Background: a small refrigeration unit gives off its heat to room air through a finned block, with a fan drawing air through it.

What the fins must do:
- Shed about 800 W into 240 m³/h of air, with at least 1 m² of surface.
- Carry twelve copper tubes of 9.5 mm outside diameter, which are expanded in place. They stand in two columns of six, 32 mm apart both ways, centred on the block.
- Fill the 192.2 mm between two flat end plates, which the tubes cross at right angles.
- Fit a duct 203 mm high inside, with 88 mm of depth, of which at least 20 mm must stay free on the fan's side.
- Let dust be vacuumed out from the front every month.
- Quantity: 2,500 blocks a year.

Thin aluminium conducts well and stamps cleanly, so the block is a stack of plates in 3003-H14, each 0.2 mm thick and all alike but the last. At 64 x 200 mm a plate fits the duct's height with 1.5 mm to spare at top and bottom and leaves 24 mm free towards the fan.

Sixty-one plates at 3.2 mm pitch make exactly 192.2 mm. Less their tube holes, both faces of all the plates give 61 x 2 x 11,900 mm², or about 1.45 m². That is well over the minimum, so the pitch need not be closer; the 3 mm gaps are easier to keep clear of dust.

Each hole has a 3 mm collar drawn up from the plate, except in the last plate, which stays plain: with collars there too, the stack would be 195.2 mm long, 3 mm too much for the end plates. The collars space the stack without separate parts and give the expanded tube a long contact instead of a 0.2 mm edge. The plates are flat, with no louvres that would hold lint.

The holes are 9.7 mm. At 9.5 mm, the same as the tubes before they are expanded, the tubes would not slide through the stack. The end plates have 9.5 mm holes, so their designer is asked to open these to 9.7 mm too. Once in place, the tubes are expanded to about 9.8 mm to grip. This also widens their open ends, from 8.1 to about 8.45 mm inside, so the ends are pressed back to 8.1 mm for the 8 mm tubes that are brazed into them.

CAD program (build123d, mm):

```python
"""Fin pack, drawn lying down: x is its depth, y its height, and the plates are stacked along z from one end plate (z = 0) to the other."""

from build123d import *

COIL_TUBE = (9.5, 0.7, 20)
CONDENSER_X = 408
CONDENSER_Z = 145
FIN, FIN_T, FIN_PITCH, FINS, TUBE_PITCH = (64, 200), 0.2, 3.2, 61, 32
FIN_STACK = (FINS - 1) * FIN_PITCH + FIN_T
FIN_BORE = COIL_TUBE[0] + 0.2  # the tubes slide through, and are then expanded to grip
TUBE_XS = [CONDENSER_X + s * TUBE_PITCH / 2 for s in (-1, 1)]
TUBE_ZS = [CONDENSER_Z + (k - 2.5) * TUBE_PITCH for k in range(6)]
CUT = Mode.SUBTRACT


def rods(plane, d, spots, length, taper=0, mode=Mode.ADD):
    with BuildSketch(plane) as sketch, Locations(*spots):
        Circle(d / 2)
    extrude(sketch.sketch, length, taper=taper, mode=mode)


FIN_HOLES = [(x - CONDENSER_X, z - CONDENSER_Z) for x in TUBE_XS for z in TUBE_ZS]

with BuildPart() as part:
    with Locations(*[(0, 0, k * FIN_PITCH + FIN_T / 2) for k in range(FINS)]):
        Box(*FIN, FIN_T)
    rods(Plane.XY, FIN_BORE + 2 * FIN_T, FIN_HOLES, FIN_STACK)  # collars
    rods(Plane.XY, FIN_BORE, FIN_HOLES, FIN_STACK, mode=CUT)

result = part.part
```
